- Clamps the floor of a strain wave reducer's cup to a robot's wrist body, and holds a small bearing for the reducer's input shaft.
- Datum: the wrist body's face, measured outward.
- Cup floor: 0 to 3 mm, 27.2 mm across, 11 mm bore.
- Wrist body: 11 mm bore, 3 mm deep, in line with the cup's; six M4 threads on a 19 mm circle.
- Two 3 mm pins on a 21.5 mm circle end flush with the cup floor and must not work out.
- Bearing: 4 × 9 × 4 mm, from 6 to 10. The shaft's tip reaches in to 5.2.
- The joint passes 34 N m at peak, in both directions, in grease.
- Quantity: 1,000 a year.

This ring does three jobs about one axis: it centres the cup, clamps it and carries the bearing. Turned from C45 in one piece, the three diameters run true to each other.

The spigot is 10.99 mm and passes through the cup floor into the body's 11 mm bore, so that cup and body share one centre. The flange is 27 mm across and 2 mm thick. It covers the M4 heads' full width and also the two pins, which it keeps in.

Six M4 of class 12.9 clamp with about 6.6 kN each. In grease friction can fall to 0.08, and then they hold 6 × 6.6 × 0.08 × 9.5 = 30 N m, short of the 34 N m peak. So the joint needs its two pins: they take the other 4 N m, at 4 / 0.0215 = 190 N each, which is 27 MPa of shear in a 3 mm pin.

The bearing sits in a nose 11.6 mm across. That leaves 0.2 mm to the screw heads and a wall of 1.3 mm. Below it the bore is 7.5 mm, which makes a shoulder for the bearing and lets the shaft's tip through.

The part in CadQuery (millimetres):

```python
"""Clamp ring. Heights run outward from the wrist's centre; the wrist body's face, the brief's datum, is at z = 21."""

import cadquery as cq

PILOT_FIT = 0.01
SNUG = 0.01
CLEAR = {3: 3.4, 4: 4.5, 5: 5.5, 6: 6.6, 8: 9, 10: 11}
BOSS_CIRCLE, BOSS_SCREW = 19, 4
CUP_BORE = 11
NOSE_BEARING = 27
# (diameter, height)
CLAMP_RING_OUTSIDE = [(10, 18.5), (CUP_BORE - PILOT_FIT, 19), (CUP_BORE - PILOT_FIT, 24), (27, 24), (27, 26), (11.6, 26), (11.6, 31)]
CLAMP_RING_INSIDE = [(7.5, 18.5), (7.5, NOSE_BEARING), (9 - SNUG, NOSE_BEARING), (9 - SNUG, 30.7), (9.6, 31)]

profile = [(d / 2, z) for d, z in CLAMP_RING_OUTSIDE + CLAMP_RING_INSIDE[::-1]]

clamp = (
    cq.Workplane("XZ")
    .polyline(profile)
    .close()
    .revolve(360, (0, 0, 0), (0, 1, 0))
)

# screws
clamp = (
    clamp.copyWorkplane(cq.Workplane("XY", origin=(0, 0, 26)))
    .polarArray(BOSS_CIRCLE / 2, 0, 360, 6)
    .hole(CLEAR[BOSS_SCREW], 2)
)

result = clamp
```
